- Pivot for a small latch bracket, standing off the side of a cast head.
- Datum: the flat seat on the head, with a 6 mm pilot bore 2 deep.
- Bracket: sheet 1.9 thick, its inner face about 9.65 from the seat. Its hole is reamed to 6 mm and then hardened, so it may move slightly in the quench.
- An M4 screw runs through the pivot into the head, with a 9 mm washer under its screw head. It clamps with about 1.9 kN, and the bracket must still turn freely.
- A torsion spring, 8.8 inside, sits round the pivot between 3.6 and 7.5 from the seat. It must not rub on the bracket.
- Pull from the bracket up to 25 N; 40° of swing.
- 3,000 a year; oil mist.

The screw must clamp hard while the bracket stays loose, so the screw's force goes through the spacer and not through the sheet. The journal is 2.2 mm long for a 1.9 mm bracket, which leaves 0.3 mm of end play under the washer.

The journal is 5.8 mm in a 6 mm hole. The 0.2 mm takes up what hardening does to the bracket. With the 4.2 mm bore, its section is 12.6 mm², and 1.9 kN gives 151 MPa. Free-cutting steel carries that, and the whole piece comes off one lathe, then gets zinc.

A 12 mm collar, 1.5 mm thick, gives the bracket a flat to run on and keeps the spring away from it. The 7.8 mm body leaves 0.5 mm all round inside the coil. A pilot 1.8 mm long enters the bore without touching its bottom and fixes the pivot's place.

CAD program (CadQuery, mm):

```python
"""Lock spacer."""

import cadquery as cq

RUN = 0.05  # play of the pilot in its bore, taken off the pilot
EASE = 0.3
SPACER_D, SPACER_L, COLLAR_D, COLLAR_T, JOURNAL_D, JOURNAL_L, SPACER_BORE = 7.8, 9.5, 12, 1.5, 6, 2.2, 4.2
PILOT_D = 6
PILOT_L = 1.8
JOURNAL_PLAY = 0.2  # takes up what the bracket moves in the quench

bore, body, collar, journal = SPACER_BORE / 2, SPACER_D / 2, COLLAR_D / 2, (JOURNAL_D - JOURNAL_PLAY) / 2
pilot = (PILOT_D - RUN) / 2

# The (r, z) outline of a round piece.
half_section = [(bore, -PILOT_L), (pilot - EASE, -PILOT_L), (pilot, EASE - PILOT_L), (pilot, 0),
                (body, 0), (body, SPACER_L - COLLAR_T), (collar, SPACER_L - COLLAR_T),
                (collar, SPACER_L), (journal, SPACER_L), (journal, SPACER_L + JOURNAL_L - 0.2),
                (journal - 0.2, SPACER_L + JOURNAL_L), (bore, SPACER_L + JOURNAL_L)]

spacer = cq.Workplane("XZ").polyline(half_section).close().revolve(360, (0, 0, 0), (0, 1, 0))

result = spacer
```
